- Joins a robot arm's upright base joint to its level shoulder joint, and houses the latter's drive.
- Datum: where the two axes cross; z up, y along the shoulder axis.
- Below: a drive flange, 100 mm across and 11 mm thick, from z = -150 up. Eight radial M4 screws at z = -144.5. A rubber ring sits outside on 117 mm.
- Shoulder gear: output face at y = -38; flange 112 x 9 mm, seated at y = -17; body 88 mm; twelve M4 on 101 mm; 4 mm pin at x = 50.5.
- Behind it, the motor housing is 88 mm across as far as y = 53, and the drive's 64 mm tail reaches y = 84.
- The next link turns on that gear. The lip of its 122 mm rubber ring wipes this part's face at y = -37, on 119 mm.
- A 116 mm cap seats at y = 68, with three M3 on 92 mm.
- A seal lip runs on a 124 mm round land, z = -108 to -100.
- Torque: 130 N m, peak 229 N m.
- Gel and disinfectant outside.
- 60 a year; no costly tooling.

This is a hollow elbow with three openings and accurate seats. I sand-cast it in A356 round one core, then heat-treat it. At 60 a year a die-casting tool would not pay, and milling the hollow from solid would waste most of the block.

The core has prints through the gear seat, the lower socket and the cap opening, so it is held at three places. The skin has 2° draft from its parting plane. Walls are generally 4.2 mm: in the round neck, 229 N m gives only about 5 MPa, so pouring sets the thickness.

Metal is added where cutters need it: a 9 mm ring under the gear flange, a ledge behind the drive flange, and a 122 mm boss that carries the gear-side face out to its seal. The 88 mm bore and the pin hole are cut in one set-up. Milling from three sides reaches every seat but those of the eight radial screws, which are drilled and countersunk with the part indexed about z. White paint covers the rest.

Fitted dry, the cap would let gel and disinfectant in: through its joint at y = 68, and down its three M3 holes, which break through the 5 mm land into the drive's room. So the cap goes on over a 2 mm bead of removable sealant, laid on the land under the cap's rim. I choose a neutral-cure silicone, which gives off no acid beside the drive's electronics. The screws pass through the cap inside that bead, so each hole gets a ring of sealant round it on the land, with sealant on the threads too. Each time the cap comes off, the old sealant is cleaned away and fresh is laid.

The model, in build123d:

```python
"""Shoulder."""

import functools
import math
from types import SimpleNamespace as Sizes
from build123d import *

PITCH = {2.5: 0.45, 3: 0.5, 4: 0.7, 5: 0.8, 6: 1.0, 8: 1.25}
TAP_DRILL = {2.5: 2.05, 3: 2.5, 4: 3.3, 5: 4.2, 6: 5.0, 8: 6.8}
CLEAR = {2.5: 2.9, 3: 3.4, 4: 4.5, 5: 5.5, 6: 6.6, 8: 9.0}
COUNTERBORE = {3: 6.2, 4: 8.0, 5: 9.5, 6: 11.0, 8: 14.5}
SUNK_HEAD = 2.24  # ISO 10642: head over thread
BREAK = 0.4  # lead-in chamfer of turned pieces
UPPER_ARM = 394
FOREARM = 366
J1_BELOW, J3_AT, J5_AT, J7_AT = 150, 231, 218, 200  # seams of the roll joints: the first below the shoulder's axis, the others from the pitch axis before them
EFFICIENCY = 0.65  # of a hollow strain wave gear with its seals
SEAM_GAP, BAND = 1, 2.5  # running gap between two links; thickness of the seam ring
SEAT_RING, SOCKET_LEDGE = 9, 4  # cast ring under a reducer's flange; shoulder behind an output flange
SEAT_THREAD = SEAT_RING + 2
FACED = {"seat": 6, "web": 8}  # a seam's face is cleaned so much wider than its joint
CLOCK_PIN = 4
CLOCK_DEPTH = 5
PIN_SINK = (2, 1.2)
KEY_ANGLE = 8  # one radial screw stands off the pitch, so that a seam closes one way only
TAIL_T = 10
SPACER = 2


def joint_sizes(**given):
    """The sizes of one family of joints, with the places along its axis."""
    s = Sizes(**given)
    s.rated = math.floor(s.motor_torque * s.ratio * EFFICIENCY)
    s.input = s.rear - s.stub
    s.stack_top = s.input - 4
    s.rotor_end = s.input - s.stack - 6
    s.floor = s.rotor_end - 4
    s.back = s.floor - s.bearing[2] - 1.5
    s.behind = s.back - s.brake
    s.board = s.behind - TAIL_T - SPACER
    s.tail, s.ring_bore = s.bearing[0] - 0.06, s.bearing[0] - 1
    s.groove = s.d - 2 * BAND
    s.web = s.flange_t - 3
    s.out_points = [(s.out_pcd / 2 * math.sin(a), s.out_pcd / 2 * math.cos(a)) for a in (math.tau * (k + 0.5) / s.out_n for k in range(s.out_n))]
    s.out_pin, s.seat_pin = (0, -s.out_pcd / 2), (s.gear_pcd / 2, 0)
    s.radial_angles = [90 + (k + 0.5) * 360 / s.radials + KEY_ANGLE * (k == 0) for k in range(s.radials)]
    return s


WIDE_BORE = dict(bore=21, input_d=34, input_pcd=28, input_m=3, stub=6, pilot=32, tube=15.875, tube_wall=1.2, shaft_bore=17, shoulder=22, bearing=(20, 32, 7), ball="6804", tube_bearing=(15, 21, 4), tube_ball="6702",
                 flange_t=11, radial_m=4, radial_length=16, out_m=5, out_length=12)
LARGE = joint_sizes(tag="25", d=122, flange=100, gear_d=112, gear_t=9, gear_pcd=101, gear_n=12, gear_m=4, gear_length=16, body=88, seat=-21, rear=-48.5, out_d=76, out_pcd=60, out_n=10,
                    motor=70, stack=18, coil=5, air=51, rotor=40, input_length=30, carrier_pcd=79, carrier_m=4, carrier_length=50, brake=14, brake_length=25, brake_thread=9, lead_r=29, disc=47, radials=8,
                    kind="hollow", ratio=160, gear_torque=140, peak=229, motor_torque=1.25, amps=15, brake_torque=1.6, grams=(1180, 380, 130, 270, 112, 190, 22), **WIDE_BORE)
MEDIUM = joint_sizes(tag="20", d=108, flange=86, gear_d=95, gear_t=8, gear_pcd=85, gear_n=6, gear_m=4, gear_length=16, body=74, seat=-19, rear=-44.5, out_d=62, out_pcd=47, out_n=8,
                     motor=60, stack=14, coil=4.5, air=43, rotor=33, input_length=25, carrier_pcd=67, carrier_m=3, carrier_length=45, brake=10, brake_length=20, brake_thread=9, lead_r=25.5, disc=43, radials=6,
                     kind="hollow", ratio=120, gear_torque=64, peak=113, motor_torque=0.75, amps=7.5, brake_torque=0.7, grams=(720, 230, 100, 165, 70, 130, 18), **WIDE_BORE)
SMALL = joint_sizes(tag="17", d=92, flange=74, gear_d=82, gear_t=6, gear_pcd=73, gear_n=6, gear_m=3, gear_length=12, body=64, seat=-14, rear=-25, out_d=54, out_pcd=40, out_n=6,
                    motor=50, stack=8, coil=4, air=35, rotor=26, input_length=20, carrier_pcd=57, carrier_m=3, carrier_length=35, brake=8, brake_length=20, brake_thread=10, lead_r=20.5, disc=33, radials=6,
                    kind="flat hollow", ratio=120, gear_torque=27, peak=37, motor_torque=0.25, amps=3, brake_torque=0.3, grams=(310, 110, 40, 83, 33, 90, 12),
                    bore=14, input_d=27, input_pcd=21, input_m=2.5, stub=3, pilot=24, tube=11.112, tube_wall=1.4, shaft_bore=12, shoulder=16.3, bearing=(15, 24, 5), ball="6802", tube_bearing=(10, 15, 4), tube_ball="6700",
                    flange_t=9, radial_m=3, radial_length=12, out_m=4, out_length=10)
WALL = 4.2
DRAFT = 2
CORE_STOCK, PRINT = 2, 22  # what a cored bore leaves to the cutter; length of a core print
COVER_LAND = 5
COVER_GAP = 0.4
COVER_ANGLES = (90, 210, 330)
SHOULDER_SEAM, ELBOW_SEAM, WRIST_SEAM = 38, 34, 6  # seams of the pitch joints, beside the arm's middle plane
NECK_D = 124
NECK_LAND = (-108, -100)
ROUND = 0.552  # fullness of a circle; 1 is nearly square
SHOULDER = Sizes(length=J1_BELOW, roll=("socket", LARGE), pitch=("seat", LARGE), seam=SHOULDER_SEAM, cover=(68, 58, 40, 46), rows=[
    (-138.5, -61, 0, 61, 61, ROUND, ROUND), (-99, -61, 0, 61, 61, ROUND, ROUND), (-66, -45, -13, 75, 59, 0.7, 0.7), (-36, -44, -25, 88, 61, 0.86, 0.87), (0, -44, -27, 92, 62, 0.86, 0.95)])
UPPER = Sizes(length=J3_AT, roll=("seat", MEDIUM), pitch=("web", LARGE), seam=SHOULDER_SEAM, cover=(72, 55, 36, 41.5), rows=[
    (-230, -54, 0, 54, 54, ROUND, ROUND), (-178, -50, 2, 60, 51, 0.6, 0.56), (-124, -40, 12, 73, 45, 0.7, 0.58), (-96, 4, 42, 80, 42, 0.6, 0.6), (-66, 41, 58, 84, 44, 0.68, 0.62), (-33, 43, 56, 86, 56, 0.82, 0.62), (0, 43, 55, 86, 62, 0.82, 0.62)])
ELBOW = Sizes(length=UPPER_ARM - J3_AT, roll=("socket", MEDIUM), pitch=("seat", MEDIUM), seam=ELBOW_SEAM, cover=(62, 52, 38, 43), rows=[
    (-151.5, -54, 0, 54, 54, ROUND, ROUND), (-124, -49, 0, 57, 53, 0.57, 0.57), (-92, -37, 2, 65, 44, 0.62, 0.62), (-62, -38, -8, 75, 42, 0.74, 0.74), (-31, -40, -21, 82, 51, 0.86, 0.87), (0, -40, -23, 84, 55, 0.86, 0.94)])
FORE = Sizes(length=J5_AT, roll=("seat", SMALL), pitch=("web", MEDIUM), seam=ELBOW_SEAM, cover=(67, 49, 29.5, 35), rows=[
    (-217, -46, 0, 46, 46, ROUND, ROUND), (-172, -43, 2, 52, 45, 0.6, 0.56), (-134, -35, 10, 62, 43, 0.68, 0.58), (-96, 4, 40, 72, 42, 0.62, 0.6), (-60, 38, 54, 78, 44, 0.7, 0.62), (-30, 39, 52, 80, 50, 0.82, 0.62), (0, 39, 51, 80, 55, 0.82, 0.62)])
WRIST = Sizes(length=FOREARM - J5_AT, roll=("socket", SMALL), pitch=("web", SMALL), seam=WRIST_SEAM, cover=(31, 44, 25, 30.5), rows=[
    (-138.5, -46, 0, 46, 46, ROUND, ROUND), (-114, -42, 5, 54, 46, 0.56, 0.56), (-88, -24, 18, 57, 42, 0.58, 0.58), (-56, 8, 28, 50, 39, 0.68, 0.62), (-28, 10, 22, 43, 43, 0.82, 0.66), (0, 10, 20, 41, 47, 0.82, 0.66)])
HAND_LINK = Sizes(length=J7_AT, roll=("seat", SMALL), pitch=("seat", SMALL), seam=WRIST_SEAM, cover=(54, 47, 35.5, 40), rows=[
    (-199, -46, 0, 46, 46, ROUND, ROUND), (-160, -45, 0, 46, 45, 0.57, 0.56), (-120, -40, 4, 50, 43, 0.64, 0.6), (-86, -22, 14, 58, 41, 0.64, 0.66), (-54, -9, 14, 70, 41, 0.76, 0.8), (-27, -11, 6, 78, 45, 0.86, 0.95), (0, -11, 4, 79, 47, 0.86, 0.99)])
LINKS = {"Shoulder": SHOULDER, "Upper arm": UPPER, "Elbow": ELBOW, "Forearm": FORE, "Wrist": WRIST, "Hand": HAND_LINK}
UP = (Align.CENTER, Align.CENTER, Align.MIN)
CUT = Mode.SUBTRACT
FLIP = Rot(180, 0, 0)
RADIAL = Rot(0, 90, 0)  # z along +x


def rod(d, z0, z1, mode=Mode.ADD):
    with Locations((0, 0, min(z0, z1))):
        Cylinder(d / 2, abs(z1 - z0), align=UP, mode=mode)


def drilled_depth(m, thread):
    return thread + 3 * PITCH[m]


def tapped(m, thread, mode=CUT):
    """A blind tapped hole from z = 0 downward."""
    rod(m, 0, -thread, mode)
    rod(TAP_DRILL[m], 0, -drilled_depth(m, thread), mode)


def circle_of(pcd, angles):
    """Points on a bolt circle: a count, or the angles."""
    angles = [(k + 0.5) * 360 / angles for k in range(angles)] if isinstance(angles, int) else angles
    return [(pcd / 2 * math.cos(math.radians(a)), pcd / 2 * math.sin(math.radians(a))) for a in angles]


def turned(outer, inner):
    with BuildSketch(Plane.XZ, mode=Mode.PRIVATE) as section:
        Polygon(*[(d / 2, z) for d, z in outer + inner[::-1]], align=None)
    revolve(section.sketch, Axis.Z)


def radial_places(s, d):
    """Mouths of the radial screws of a seam, z outward."""
    return [Rot(0, 0, a) * Pos(d / 2, 0, s.flange_t / 2) * RADIAL for a in s.radial_angles]


def output_holes(s, mode):
    with Locations(*s.out_points):
        rod(CLEAR[s.out_m], 0, s.flange_t, mode)
        rod(COUNTERBORE[s.out_m], s.flange_t / 2, s.flange_t, mode)
    with Locations(s.out_pin):
        rod(CLOCK_PIN, 0, s.flange_t, mode)
        rod(CLOCK_PIN + PIN_SINK[0], 0, PIN_SINK[1], mode)


def row_at(rows, z):
    """The row at z, on curves that pass through the given rows, never overshoot them and end level."""
    rates = [[(v - u) / (b[0] - a[0]) for u, v in zip(a, b)] for a, b in zip(rows, rows[1:])]
    level = [1] + [0] * 6
    slopes = [level, *([2 * p * q / (p + q) if p * q > 0 else 0 for p, q in zip(a, b)] for a, b in zip(rates, rates[1:])), level]
    k = max([0] + [i for i in range(len(rows) - 1) if rows[i][0] <= z])
    h = rows[k + 1][0] - rows[k][0]
    t = min(max((z - rows[k][0]) / h, 0), 1)
    return [(1 + 2 * t) * (1 - t) ** 2 * a + t * (1 - t) ** 2 * h * p + t * t * (3 - 2 * t) * b + t * t * (t - 1) * h * q for a, b, p, q in zip(rows[k], rows[k + 1], slopes[k], slopes[k + 1])]


def half_section(row, side):
    """Two arcs from the parting, which they leave with draft, to the widest line."""
    z, y0, mid, y1, w, full0, full1 = row
    lean = math.tan(math.radians(DRAFT))
    return [Edge.make_bezier((0, y, z), (side * k * w, y + math.copysign(lean * k * w, mid - y), z), (side * w, mid + k * (y - mid), z), (side * w, mid, z)) for y, k in ((y0, full0), (y1, full1))]


@functools.cache
def skin(name, wall=0.0):
    """A link's outer body, or the room inside that wall: a loft, closed by half a turn about the pitch axis."""
    rows, cuts, sections = LINKS[name].rows, [], 22 if name == "Upper arm" else 15  # its throat is the steepest
    for k in range(sections):
        z = rows[0][0] * (1 - k / (sections - 1))
        row, before, after = (row_at(rows, z + step) for step in (0, -6, 6))
        for i, way in ((1, 1), (3, -1), (4, -1)):
            row[i] += way * wall * math.hypot(1, (after[i] - before[i]) / 12)
        cuts.append(row)
    limb = Solid.make_loft([Wire(half_section(row, 1) + half_section(row, -1)) for row in cuts])
    last = cuts[-1]
    meridian = Face(Wire([*half_section(last, 1), Edge.make_line((0, last[1], 0), (0, last[3], 0))]))
    return limb.fuse(Solid.revolve(meridian, -180, Axis.Y))


def ports(link):
    """(kind, joint sizes, place) of a link's two ends; each place has z from the reducer toward its output."""
    roll = Pos(0, 0, -link.length) * (FLIP if link.roll[0] == "seat" else Location())
    pitch = Pos(0, -link.seam, 0) * Rot(90, 0, 0) if link.pitch[0] == "seat" else Pos(0, link.seam, 0) * Rot(-90, 0, 0)
    return (*link.roll, roll), (*link.pitch, pitch)


def cover_place(link):
    return Pos(0, link.cover[0], 0) * Rot(-90, 0, 0)


def seat_core(s):
    """(diameter, from, to) of the core in a reducer's seat, out to the end of its print."""
    return [(s.body - 2 * CORE_STOCK, s.seat - SEAT_RING - 1, s.seat + CORE_STOCK), (s.gear_d + 1 - 2 * CORE_STOCK, s.seat + CORE_STOCK, PRINT)]


def socket_core(s):
    return [(s.flange - 2 * SOCKET_LEDGE, s.flange_t + SOCKET_LEDGE + 1, -PRINT)]


def web_core(s):
    return [(s.pilot - 2 * CORE_STOCK, s.web, -PRINT), (s.groove - 2 * WALL, s.web, s.flange_t + SOCKET_LEDGE + 1)]


PORT_CORES = {"seat": seat_core, "socket": socket_core, "web": web_core}


def bores(steps):
    """A stepped cylinder from (diameter, from, to), as a solid of its own."""
    with BuildPart(mode=Mode.PRIVATE) as cylinder:
        for step in steps:
            rod(*step)
    return cylinder.part


@functools.cache
def link_room(name):
    """The hollow of a link as it is cored, with its three prints."""
    link = LINKS[name]
    _, radius, opening, _ = link.cover
    rings = [place * bores([(s.d + 4, s.seat - SEAT_RING, 20) if kind == "seat" else (s.d + 4, -20, s.flange_t + SOCKET_LEDGE)]) for kind, s, place in ports(link)]
    kind, s, place = ports(link)[1]
    wide = s.d + FACED[kind] + 2 * WALL  # a full wall stays where the pitch seam's face is cut into the limb
    rings.append(place * bores([(wide, -SEAM_GAP - WALL, 20) if kind == "seat" else (wide, -20, s.flange_t + SOCKET_LEDGE)]))
    land = cover_place(link) * bores([(2 * (radius + WALL), -COVER_LAND, 40)])
    prints = [place * bores(PORT_CORES[kind](s)) for kind, s, place in ports(link)]
    return skin(name, WALL).cut(*rings, land).fuse(*prints, cover_place(link) * bores([(2 * opening, -COVER_LAND - 1, PRINT)]))


def reducer_seat(s):
    """What the cutters take for a reducer: face, counterbore, H7 bore, bolt circle and pin hole."""
    with BuildPart(mode=Mode.PRIVATE) as cut:
        rod(s.d + FACED["seat"], -SEAM_GAP, 20)
        rod(s.gear_d + 1, s.seat, 0)
        rod(s.body, s.seat - SEAT_RING - 0.5, 0)
        with Locations((0, 0, s.seat - BREAK)):
            Cone(s.body / 2, s.body / 2 + BREAK, BREAK, align=UP)
        with Locations(*[(x, y, s.seat) for x, y in circle_of(s.gear_pcd, s.gear_n)]):
            tapped(s.gear_m, SEAT_THREAD, Mode.ADD)
        with Locations((*s.seat_pin, s.seat)):
            rod(CLOCK_PIN, -CLOCK_DEPTH - 1, 0)
            rod(CLOCK_PIN + PIN_SINK[0], -PIN_SINK[1], 0)
    return cut.part


def seam_and_bore(s, d):
    """The face of a seam, the groove of its ring, and an H7 bore with its lead-in."""
    rod(s.d + FACED["web"], -20, s.flange_t + 0.5)
    rod(s.groove, 0, s.flange_t + 0.5, CUT)
    rod(d, 0, s.flange_t)
    Cone(d / 2 + BREAK, d / 2, BREAK, align=UP)


def output_web(s):
    """What the cutters take for a reducer's output; its screws go in from under the cover."""
    with BuildPart(mode=Mode.PRIVATE) as cut:
        seam_and_bore(s, s.pilot)
        output_holes(s, Mode.ADD)
    return cut.part


def flange_socket(s):
    """What the cutters take for an output flange and its radial screws."""
    head, clear, wall = SUNK_HEAD * s.radial_m / 2, CLEAR[s.radial_m] / 2, (s.groove - s.flange) / 2
    screw_hole = Solid.revolve(Face(Wire.make_polygon([(0, 0, 0.5), (head + 0.5, 0, 0.5), (clear, 0, clear - head), (clear, 0, -wall - 1), (0, 0, -wall - 1)])), 360, Axis.Z)
    with BuildPart(mode=Mode.PRIVATE) as cut:
        seam_and_bore(s, s.flange)
        with Locations(*radial_places(s, s.groove)):
            add(screw_hole)
    return cut.part


PORT_CUTS = {"seat": reducer_seat, "socket": flange_socket, "web": output_web}


def cover_recess(link):
    """The cap's seat. Its screw holes go through the land, so joint and threads take sealant when the cap is fitted."""
    _, radius, _, screws = link.cover
    with BuildPart(mode=Mode.PRIVATE) as cut:
        rod(2 * (radius + COVER_GAP), 0, 40)
        with Locations(*circle_of(2 * screws, COVER_ANGLES)):
            tapped(3, COVER_LAND + 1, Mode.ADD)
    return cut.part


def seat_boss(link):
    """A round boss that carries a pitch seat's face out to its full diameter, under the seam ring's lip."""
    _, s, place = ports(link)[1]
    return place * bores([(s.d, -link.seam - link.rows[-1][2], -SEAM_GAP)])


def neck_land(stock=0.0):
    """The land on the shoulder's neck, with a cone at each end; as cast, it has stock for the cutter."""
    (low, high), d = NECK_LAND, NECK_D + 2 * stock
    with BuildPart(mode=Mode.PRIVATE) as land:
        turned([(NECK_D - 4, high + 2), (d, high - stock), (d, low + stock), (NECK_D - 4, low - 2)], [(0, high + 2), (0, low - 2)])
    return land.part


name = "Shoulder"

link = LINKS[name]
with BuildPart() as casting:
    add([skin(name), *(place * bores([(s.groove + 1, -1, s.flange_t + 0.5)]) for kind, s, place in ports(link) if kind != "seat")])
    if link.pitch[0] == "seat":
        add(seat_boss(link))
    if link is SHOULDER:
        add(neck_land())
    cuts = [place * PORT_CUTS[kind](s) for kind, s, place in ports(link)]
    add([link_room(name), *cuts, cover_place(link) * cover_recess(link)], mode=CUT)

result = casting.part
```
